Job: push an optic slide in steps of about a micrometre. The screw turns in a fixed nut and advances 0.25 mm a turn, ±2 mm from the middle, ±2.8 mm at most. Measure from the hardened pad that it pushes, at mid-travel.

- A bought Ø3 ball, bonded into the screw's end, touches the pad.
- Up to 7 mm from the pad the screw runs in a slot 4.2 mm wide, whose sides must not be touched.
- Nut: plain guide, Ø4 bore, from 23 to 26 mm; thread M4.5 x 0.25 from 32 to 43.5 mm.
- A disc with a Ø3.5 H7 bore, 4.7 mm long, starts at 47.5 mm. It drives the screw and must not slip.

Thrust 11 N, torque about 5 N·mm, 960 rpm, greased, in a laboratory. Make 300 a year.

The loads are small; straightness and a smooth thread matter. I turn the screw from 303 stainless, which cuts cleanly at so fine a pitch, with journal and thread in one chucking on the tailstock. Journal and disc seat are then ground.

It is 50 mm long. The ball sits 1 mm deep in a spherical pocket, so the screw starts 2 mm from the pad.

The first 8 mm are Ø3.4. Even fully advanced, only this slim part enters the 4.2 mm slot, with 0.4 mm each side. The Ø3.96 journal follows and runs in the Ø4 guide at every position.

The thread is 12 mm long, from 35.5 to 47.5 mm at mid-travel, which keeps 6 to 10 mm engaged over the working travel. At the far end a Ø3.53 seat, 4.5 mm long, takes the disc as a press fit. It is smaller than the thread, so the disc stops against a shoulder.

The part in build123d (millimetres):

```python
"""Lead screw. Z = 0 is its ball end, 2 mm from the pad at mid-travel, and Z runs toward the disc.

CARRIAGE_Y, BALL_W and SCREW_W are measured from the optic's axis instead.
"""

from build123d import *

EDGE = 0.3
CARRIAGE_Y = 16.2
PAD_T = 0.8
LEAD_D = 4.5
BALL_D, BALL_SUNK = 3, 1
BALL_W = CARRIAGE_Y + PAD_T + BALL_D / 2
SCREW_W = BALL_W + BALL_D / 2 - BALL_SUNK
TIP_D, TIP_L, JOURNAL_D, THREAD_Z = 3.4, 8, 3.96, 33.5
FLAG_SEAT_Z, FLAG_SEAT_D, SCREW_L = 45.5, 3.53, 50


def outline(corners, plane=Plane.XY):
    """The sketch of an outline."""
    with BuildSketch() as sketch:
        Polygon(*[corner[:2] for corner in corners], align=None)
        for x, y, r in corners:
            if r:
                fillet(sketch.vertices().sort_by_distance((x, y, 0))[0], r)
    return plane * sketch.sketch


def turned(*steps):
    """The half section through (diameter, z) points, to revolve about Z."""
    return outline([(d / 2, z, 0) for d, z in steps], Plane.XZ)


with BuildPart() as screw:
    revolve(turned((0, 0), (TIP_D, 0), (TIP_D, TIP_L), (JOURNAL_D, TIP_L + (JOURNAL_D - TIP_D) / 2),
                   (JOURNAL_D, THREAD_Z - (LEAD_D - JOURNAL_D) / 2), (LEAD_D, THREAD_Z), (LEAD_D, FLAG_SEAT_Z),
                   (FLAG_SEAT_D, FLAG_SEAT_Z), (FLAG_SEAT_D, SCREW_L), (0, SCREW_L)), Axis.Z)
    chamfer(screw.edges().sort_by(Axis.Z)[-1], EDGE)
    with Locations((0, 0, BALL_W - SCREW_W)):
        Sphere(BALL_D / 2, mode=Mode.SUBTRACT)

result = screw.part
```
